- Sloping front that carries a touch display on a truck's tower, read and pressed by someone standing.
- Datum: the line where the tower arch's front face meets the top of its foot plate, at the middle.
- Foot plate: reaches 113 forward.
- Arch: upright face, solid up to 142.5 above the foot.
- Side cheeks: inner faces at ±108.
- Display: frame 204 x 142, body behind it 172 x 118 and 32 deep, four M4 screws at 188 x 126, mass 0.9 kg.
- The display's cable comes up through the foot, 24 ahead of the arch.
- Loads: finger pressure and travel shocks.
- Indoors; 200 a year.

Someone standing looks down on the display, so its face leans back 27 degrees from upright. The slope starts 105.5 ahead of the arch, just inside the foot's edge, and ends 142.5 above the foot. It is 159 long, enough for the 142 frame. The top back corner of the display's body then still clears the arch by 14.

From there the sheet folds back level for 33, as far as the arch's face. Its top is level with the end of the arch's solid part, so that the sheet's edge butts against the arch and can be welded there. With the top 3 higher, its underside would lie 143.5 above the foot, 1 higher than the arch is solid, which would leave a slit 1 high and 216 long. The cheeks' designer is asked to bring their tops down by 3 to match, to 142.5. One fold makes the whole piece, laser-cut from 2 mm DC01, which also welds cleanly to the cheeks. Its width of 216 fills the space between them.

The opening is 173 x 119, half a millimetre larger than the body on each side. The sheet is too thin for M4 threads, so the four screws go into rivet nuts whose heads lie flush under the frame.

CAD program (CadQuery, mm):

```python
"""Console, drawn where it stands on the truck: the brief's datum lies at y = 280, z = 1320.5, and forward is -y."""

import math
import cadquery as cq

FOOT_T = 8
DECK_Z = 1312
BOSS_PROUD = 0.5
TOWER_FOOT_Z = DECK_Z + BOSS_PROUD
ARCH_Z = TOWER_FOOT_Z + FOOT_T
ARCH_Y = 280
CONSOLE_T, CONSOLE_HALF, CONSOLE_Y, CONSOLE_LEAN, CONSOLE_TOP = 2, 110, 174, 27, 1463  # the top ends level with the arch's solid part, and is welded to it
DISPLAY_BODY = (172, 118, 32)
DISPLAY_HOLES = (188, 126)
DISPLAY_UP = 81
NUT_HOLES, NUT_SINK = {4: 6, 5: 7, 6: 9}, 0.5


def sin(degrees):
    return math.sin(math.radians(degrees))


def cos(degrees):
    return math.cos(math.radians(degrees))


def tan(degrees):
    return math.tan(math.radians(degrees))


def nut_holes(body, d, places):
    """For rivet nuts whose small heads lie flush."""
    return body.rarray(*places, 2, 2).cskHole(NUT_HOLES[d], NUT_HOLES[d] + 2 * NUT_SINK, 90, depth=6)


DISPLAY_AT = cq.Plane(
    origin=(0, CONSOLE_Y + DISPLAY_UP * sin(CONSOLE_LEAN), ARCH_Z + DISPLAY_UP * cos(CONSOLE_LEAN)),
    xDir=(1, 0, 0),
    normal=(0, -cos(CONSOLE_LEAN), sin(CONSOLE_LEAN)),
)


def make_console():
    lift = CONSOLE_T * sin(CONSOLE_LEAN)
    back_y = CONSOLE_Y + CONSOLE_T / cos(CONSOLE_LEAN)
    outer = (CONSOLE_Y + (CONSOLE_TOP - ARCH_Z) * tan(CONSOLE_LEAN), CONSOLE_TOP)
    inner = (back_y + (CONSOLE_TOP - CONSOLE_T - ARCH_Z) * tan(CONSOLE_LEAN), CONSOLE_TOP - CONSOLE_T)

    # Section of the bent strip
    console = (
        cq.Workplane("YZ")
        .polyline([
            (ARCH_Y, CONSOLE_TOP),
            outer,
            (CONSOLE_Y + lift * tan(CONSOLE_LEAN), ARCH_Z + lift),
            (back_y, ARCH_Z),
            inner,
            (ARCH_Y, CONSOLE_TOP - CONSOLE_T),
        ])
        .close()
        .extrude(CONSOLE_HALF - CONSOLE_T, both=True)
    )
    console = console.edges(cq.selectors.NearestToPointSelector((0, *outer))).fillet(2 * CONSOLE_T)
    console = console.edges(cq.selectors.NearestToPointSelector((0, *inner))).fillet(CONSOLE_T)

    # Display opening and its rivet nuts
    console = (
        console.copyWorkplane(cq.Workplane(DISPLAY_AT))
        .rect(DISPLAY_BODY[0] + 1, DISPLAY_BODY[1] + 1)
        .cutBlind(-5)
    )
    return nut_holes(console.copyWorkplane(cq.Workplane(DISPLAY_AT)), 4, DISPLAY_HOLES)


result = make_console()
```
